Please design the seal under a blanking cap on a boat's sloping aft deck. The cap is a flat acetal disc, 70 across, over a 36 mm port in a formed plastic deck that is not perfectly flat. Four M4 screws hold the cap, on a 26 mm radius at 45° to the deck's fall line. They thread into a ring below the deck, and a bonded seal under each head keeps water out of the screw's hole.

The cap has no stop, so the seal sets how far it goes down. The screws pass through the seal. It must keep out rain and waves, live in sun and salt, and seal again after the port has been used. Each boat has two caps, so we need 80 a year.

A formed deck is uneven, so the seal must be soft and thick enough to follow it at low force. Closed-cell EPDM sponge, 2 mm thick, does that, soaks up no water and stands sunlight.

It covers the cap's whole face: 70 outside, 36 inside, 17 mm of sealing width. Four 4.5 mm holes on the 26 mm radius pass the screws and leave about 6 mm of sponge toward the port.

The screws are drawn down until the sponge is 1.3 mm thick, a squeeze of 35 %. I estimate 85 N a screw for that, about 0.12 MPa over 2,770 mm², which is gentle on the deck. Laser cutting from sheet needs no die for 80 a year.

The model, in CadQuery:

```python
"""Cap gasket."""

import math
import cadquery as cq


def sin(degrees):
    return math.sin(math.radians(degrees))


def cos(degrees):
    return math.cos(math.radians(degrees))


def circle(radius, count, start=0.0):
    return [(radius * cos(start + 360 * k / count), radius * sin(start + 360 * k / count)) for k in range(count)]


CLEAR = {3: 3.4, 4: 4.5, 5: 5.5, 6: 6.6, 8: 9}
CAP_D = 70
CAP_HOLE = 36
CAP_SCREWS = circle(26, 4, 45)
GASKET = 2

d = CAP_D
thick = GASKET
hole = CAP_HOLE
screws = CAP_SCREWS
screw_d = CLEAR[4]

result = (
    cq.Workplane("XY")
    .circle(d / 2)
    .circle(hole / 2)
    .pushPoints(screws)
    .circle(screw_d / 2)
    .extrude(thick)
)
```
